- Job: rear frame of a hand-worked potato cutter; it holds three rods, the lever's pivot and the end of the potato tray.
- Datum: cutting axis, 137 above the counter, and the stand's mid-plane.
- Rods 70 left, right and below the axis, with 8.47 pilots and 11.9 shoulders in front; M8 nuts on 16 mm washers behind, 17 from the shoulders.
- The pusher's slide runs on the upper rods; drawn fully back, its two sleeves stop on the front seats of these rods.
- Pivot: M8 bolt across, 64 below the axis and 46 behind the mid-plane, clamping a 117 long tube.
- Tray: 90° V of 0.8 sheet, outer faces 43.6 from the axis, legs 60 wide but 47 over the last 16.5. It slides in from the front on the lower rod and must end up clear of it, located lengthwise.
- The lever's links pass above the tray.
- Two M5 bolts hold 92 mm cups, 35.5 high.
- At the pivot: 1,640 N forward or 1,170 N rearward.
- Damp kitchen; 20,000 a year.

Pivot load decides the thickness. Each lug pushes with 820 N, 60 below the section under the upper rods, where the web is about 25 wide. At 15 thick that gives 820 × 60 / (25 × 15² / 6) = 52 MPa, which grey iron stands; 11 would nearly double it.

The part is sand cast with lugs and feet along the pull, then machined and powder coated. The lugs are milled to 9 thick with faces 117 apart, left bare so that the tube clamps on metal. Bosses 1 mm high on both sides bring the rod seats to 17. The feet reach 34 along the pull, and level tops would have no draft over that length. So their tops rise by 2° toward the leg, from 7 thick at the tip to 7.9 at the leg's face, with the nuts' seats spot-faced to 7, 12 wide.

The top is an open V, which seats the tray and leaves the links free. On each flank a ramp falls away forward by about 5.5, and the tray needs only 3.7 to climb from the rod into its seat. A stop 4 high then meets each shoulder of the tray, beside the narrow end.

The part in CadQuery (millimetres):

```python
"""Back stand: x across, y up from the cutting axis, z to the rear from the mid-plane."""

import cadquery as cq
from math import cos, radians, sin, sqrt, tan

LEAST_DRAFT = 1
SAND_DRAFT = 2
CORE_DRAFT = 3
M5_CLEAR = 5.5
M8_PIN = 8.2
CELLS, OPENING, BLADE_T = 8, 10, 0.8
PITCH = OPENING + BLADE_T
WINDOW = CELLS * PITCH - BLADE_T
AXIS_Z, ROD_OFFSET = 137, 70
ROD_AT = [(-ROD_OFFSET, 0), (ROD_OFFSET, 0), (0, -ROD_OFFSET)]
STUD_HOLE, STUD_MOUTH = 8.5, 9.1  # reamed H7, and chamfered to clear the pilot's root
WEB, BACK_WEB = 5.5, 7.5  # BACK_WEB is half the stand's thickness as cast; WEB only sets out the feet
BOSS_D, BOSS_H = 16, 1  # the rods' seats are machined and left bare
BACK_SEAT = BACK_WEB + BOSS_H
EDGE_R, SHOULDER_R, CROTCH_R = 1.5, 10, 3.5
CUP_H, FOOT_X, FOOT_REACH = 35.5, 81.5, 20
FOOT_T, FOOT_R, FOOT_EDGE_R, TOE = 7, 14, 3, 15.5  # FOOT_T is the thickness at the tip and under the nuts
SPOT_D = 12  # the nuts' seats on the feet
SOLE = CUP_H - AXIS_Z
INSTEP = SOLE + FOOT_T
SHOULDER, WAIST, CALF, CROTCH_X = (84.5, 0.5), (76, -38), (58, -75), 51.5  # on the legs' arcs
BACK_KEEL = (88, 5)
STAND_R = 3
TRAY_T = 0.8
TRAY_BEND = 6
STOP_R, STOP_H, STOP_AT = 5, 4, 54  # they meet the tray's shoulders
RAMP, RAMP_R, RAMP_L, RAMP_SLOPE, RAMP_AT = (20, 16), 6.5, 15, 20, 28  # they lift the tray off the lower rod
TRAY_SEAT = WINDOW / 2 + TRAY_T
VEE = TRAY_SEAT * sqrt(2)
BACK_TOP = [(74, 11, 10), (59, 11, 9), (59, 59 - VEE, 4), (0, -VEE, TRAY_BEND)]
LUG_T, LUG_ROOT, LUG_R, LUG_FLAT, PIVOT_REACH = 9, (14, 23), 10.5, 13, 46
PIVOT_Z = 73
HUB_L = 116
TUBE_L = HUB_L + 1
LUG_X = (TUBE_L + LUG_T) / 2


def nearest(face, x, y):
    return min(face.Vertices(), key=lambda v: (v.Center() - cq.Vector(x, y, 0)).Length)


def foot_plan(plane):
    """A foot seen from above, about its bolt; it widens toward the leg."""
    draft = radians(CORE_DRAFT)
    side = FOOT_REACH - WEB / 2
    x, y = FOOT_R * cos(draft), -FOOT_R * sin(draft)
    heel_x, heel_y = x + side * sin(draft), y + side * cos(draft)
    return (
        cq.Workplane(plane)
        .moveTo(-heel_x, heel_y)
        .lineTo(-x, y)
        .threePointArc((0, -FOOT_R), (x, y))
        .lineTo(heel_x, heel_y)
        .close()
    )


def drafted(outline, height, angle):
    """A smooth outline on the parting, raised to a height with its flanks leaning inward."""
    lean = height * tan(radians(angle))
    rise = cq.Vector(0, 0, height)
    prism = cq.Solid.extrudeLinear(outline, rise)
    lower, upper, flanks = [], [], []
    for side in cq.Workplane(obj=prism).faces("not |Z").vals():
        edge = cq.Workplane(obj=side).edges("<Z").val()
        low = [edge.positionAt(t) for t in (0, 0.5, 1)]
        high = [p - side.normalAt(p).normalized() * lean + rise for p in low]
        if edge.geomType() == "LINE":
            lower.append(cq.Edge.makeLine(low[0], low[2]))
            upper.append(cq.Edge.makeLine(high[0], high[2]))
        else:
            lower.append(cq.Edge.makeThreePointArc(*low))
            upper.append(cq.Edge.makeThreePointArc(*high))
        flanks.append(cq.Face.makeRuledSurface(lower[-1], upper[-1]))
    caps = [cq.Face.makeFromWires(cq.Wire.assembleEdges(edges)) for edges in (lower, upper)]
    return cq.Workplane(obj=cq.Solid.makeSolid(cq.Shell.makeShell(flanks + caps)))


def stand(top, keel, web):
    """The web on two curved legs, with two feet and three rod bosses."""
    depth, keel_r = keel
    crotch = (CROTCH_X, CROTCH_X - depth)
    # the feet's tops fall toward the tips, as draft
    draft = radians(SAND_DRAFT)
    tops = cq.Plane(origin=(0, INSTEP, FOOT_REACH + FOOT_R), xDir=(1, 0, 0), normal=(0, cos(draft), sin(draft)))
    feet = (
        foot_plan(cq.Plane(origin=(FOOT_X, SOLE, FOOT_REACH), xDir=(1, 0, 0), normal=(0, 1, 0)))
        .extrude(2 * FOOT_T)
        .cut(cq.Workplane(tops).rect(4 * FOOT_X, 4 * FOOT_REACH).extrude(2 * FOOT_T))
        .edges("not |Y")
        .filter(lambda e: e.Center().z > WEB)
        .fillet(FOOT_EDGE_R)
        .mirror("YZ", union=True)
    )

    half = (
        cq.Workplane("XY")
        .moveTo(0, -depth)
        .lineTo(*crotch)
        .threePointArc(CALF, (FOOT_X - TOE, INSTEP))
        .lineTo(FOOT_X - TOE, SOLE - WEB)
        .lineTo(FOOT_X + TOE, SOLE - WEB)
        .lineTo(FOOT_X + TOE, INSTEP)
        .threePointArc(WAIST, SHOULDER)
    )
    for x, y, _ in top:
        half = half.lineTo(x, y)
    half = half.wire().val()
    outline = cq.Face.makeFromWires(cq.Wire.assembleEdges(half.Edges() + half.mirror("YZ").Edges()))
    for x, y, radius in [
        *top,
        (*SHOULDER, SHOULDER_R),
        (*crotch, CROTCH_R),
        (0, -depth, keel_r),
        (FOOT_X + TOE, INSTEP, STAND_R),
        (FOOT_X - TOE, INSTEP, STAND_R),
        (FOOT_X + TOE, SOLE - WEB, STAND_R),  # these two go when the soles are milled
        (FOOT_X - TOE, SOLE - WEB, STAND_R),
    ]:
        outline = outline.fillet2D(radius, [nearest(outline, side, y) for side in {x, -x}])

    part = drafted(outline, web, SAND_DRAFT).faces(">Z").edges().fillet(EDGE_R).mirror("XY", union=True)
    # milled soles
    part = part.cut(
        cq.Workplane("XZ", origin=(0, SOLE, 0)).rect(2 * (FOOT_X + 2 * TOE), 4 * web).extrude(2 * WEB)
    )
    bosses = (
        cq.Workplane("XY")
        .pushPoints(ROD_AT)
        .circle(BOSS_D / 2)
        .extrude(web + BOSS_H, both=True, taper=SAND_DRAFT)
    )
    bolts = (
        cq.Workplane("ZX", origin=(0, INSTEP, 0))
        .pushPoints([(FOOT_REACH, -FOOT_X), (FOOT_REACH, FOOT_X)])
        .circle(M5_CLEAR / 2)
        .extrude(-FOOT_T)
    )
    # spot faces for the nuts
    spots = (
        cq.Workplane("ZX", origin=(0, INSTEP, 0))
        .pushPoints([(FOOT_REACH, -FOOT_X), (FOOT_REACH, FOOT_X)])
        .circle(SPOT_D / 2)
        .extrude(FOOT_T)
    )
    return part.union(feet).union(bosses).cut(spots).cut(bolts)


def back_lug():
    """A pivot lug as cast, standing on the parting."""
    return (
        cq.Workplane("XY")
        .rect(*LUG_ROOT)
        .extrude(PIVOT_REACH + LUG_R, taper=LEAST_DRAFT)
        .edges("|X")
        .edges(">Z")
        .fillet(LUG_R)
    )


def stop_and_ramp():
    """The tray's guides on one flank of the V, which lies along the x axis."""
    ramp = (
        cq.Workplane("XY", origin=(RAMP_AT, -RAMP[1] / 2, 0))
        .placeSketch(cq.Sketch().rect(*RAMP).vertices().fillet(RAMP_R))
        .extrude(-BACK_WEB, taper=SAND_DRAFT)
        .faces("<Z")
        .wires()
        .toPending()
        .extrude(-RAMP_L, taper=RAMP_SLOPE)
    )
    stop = (
        cq.Workplane("XY", origin=(STOP_AT, STOP_H - STOP_R, 0))
        .circle(STOP_R)
        .extrude(BACK_WEB, both=True, taper=SAND_DRAFT)
    )
    return ramp.union(stop)


body, lug = stand(BACK_TOP, BACK_KEEL, BACK_WEB), back_lug()
guides = stop_and_ramp().rotate((0, 0, 0), (0, 0, 1), 45).translate((0, -VEE, 0))
part = body.union(guides).union(guides.mirror("YZ"))
for x in (-LUG_X, LUG_X):
    part = part.union(lug.translate((x, PIVOT_Z - AXIS_Z, 0)))
    # bare flats for sleeve and washers
    part = part.cut(
        cq.Workplane("XY", origin=(x, PIVOT_Z - AXIS_Z, PIVOT_REACH))
        .pushPoints([(-LUG_T, 0), (LUG_T, 0)])
        .box(LUG_T, 2 * LUG_FLAT, 2 * LUG_FLAT)
    )
part = part.cut(
    cq.Workplane("YZ", origin=(0, PIVOT_Z - AXIS_Z, PIVOT_REACH))
    .circle(M8_PIN / 2)
    .extrude(LUG_X + LUG_ROOT[0], both=True)
)
seats = cq.Workplane(cq.Plane(origin=(0, 0, -BACK_SEAT), xDir=(-1, 0, 0), normal=(0, 0, -1)))
part = part.copyWorkplane(seats).pushPoints(ROD_AT).cskHole(STUD_HOLE, STUD_MOUTH, 90)

result = part
```
